Four small wheels press on the outside of a pool cleaner's tracks, where each track bends up toward its top wheel. The track's back has rubber lugs 24 mm wide with edges rounded by 3 mm, centred 172.5 mm out from the machine's middle, and the track's path needs a wheel of 50 mm.

Each turns on a ball bearing, 25 x 37 x 7, that is slipped on a fixed post and occupies 168 to 175 mm. Inboard, cross-shaped ribs on the side frame reach out to 165.1 mm and up to 20 mm from the axis; they may serve as a stop. Outboard, a collar 29 mm across holds the bearing's inner ring from 175.2 mm on. A jammed track pushes with up to 160 N; in normal running the wheels turn at under 80 rpm. Everything runs in gritty pool water. We need 120,000 a year.

The wheel is a rim round a bearing, so one simple acetal moulding does it. At 120,000 a year the mould is soon paid for, and acetal neither rusts nor swells much in water.

The rim is about 2.4 mm thick and 25 mm wide, from 159 to 184 mm. It ends 0.5 mm short of the lugs' outer edge, which is rounded off there and doesn't touch. Its tread is 50 mm at the crown and falls off slightly to both sides, which gives the mould its draft and parting line, and the edges are eased for the rubber.

The bearing presses into a bore of 36.92 mm, 0.08 under its own size, and comes to rest on a 2.4 mm web. That web ends at 165.6 mm, so the frame's ribs catch the wheel after 0.5 mm if it creeps off its bearing. The rim is hollow to a radius of 22.6 mm on that side and clears the ribs. The bearing lies near the middle of the tread, so the load hardly tips it.

The model, in FreeCAD:

```python
"""Idler. Plain wheel on the track's lugs."""

import FreeCAD as App
import Part
from FreeCAD import Vector

TRACK_X = 158
TRACK_W = 27
IDLER_D = 50
IDLER_WEB = 2.4
IDLER_BEARING, IDLER_BEARING_X = (25, 37, 7), 168
GRIP = 0.08


def turned(points):
    """A solid of revolution: points are (radius, x) about x."""
    profile = [Vector(x, radius, 0) for radius, x in points]
    face = Part.Face(Part.makePolygon(profile + [profile[0]]))
    return face.revolve(Vector(0, 0, 0), Vector(1, 0, 0), 360)


TRACK_OUT = TRACK_X + TRACK_W

r, bore, seat, width = IDLER_D / 2, IDLER_BEARING[1] / 2 - GRIP / 2, IDLER_BEARING_X, IDLER_BEARING[2]
first, last, mid = TRACK_X + 1, TRACK_OUT - 1, TRACK_X + TRACK_W / 2
idler = turned([(r - 2.4, first), (r - 0.6, first), (r - 0.15, first + 0.5), (r, mid), (r - 0.15, last - 0.5), (r - 0.6, last), (r - 2.4, last), (r - 2.55, seat + 0.5), (bore + 2.1, seat + 0.5), (bore + 2, seat + width + 1),
                (bore + 0.5, seat + width + 1), (bore, seat + width + 0.4), (bore, seat), (bore - 1.7, seat), (bore - 1.7, seat - IDLER_WEB), (r - 2.5, seat - IDLER_WEB)])

result = idler
Part.show(result)
```
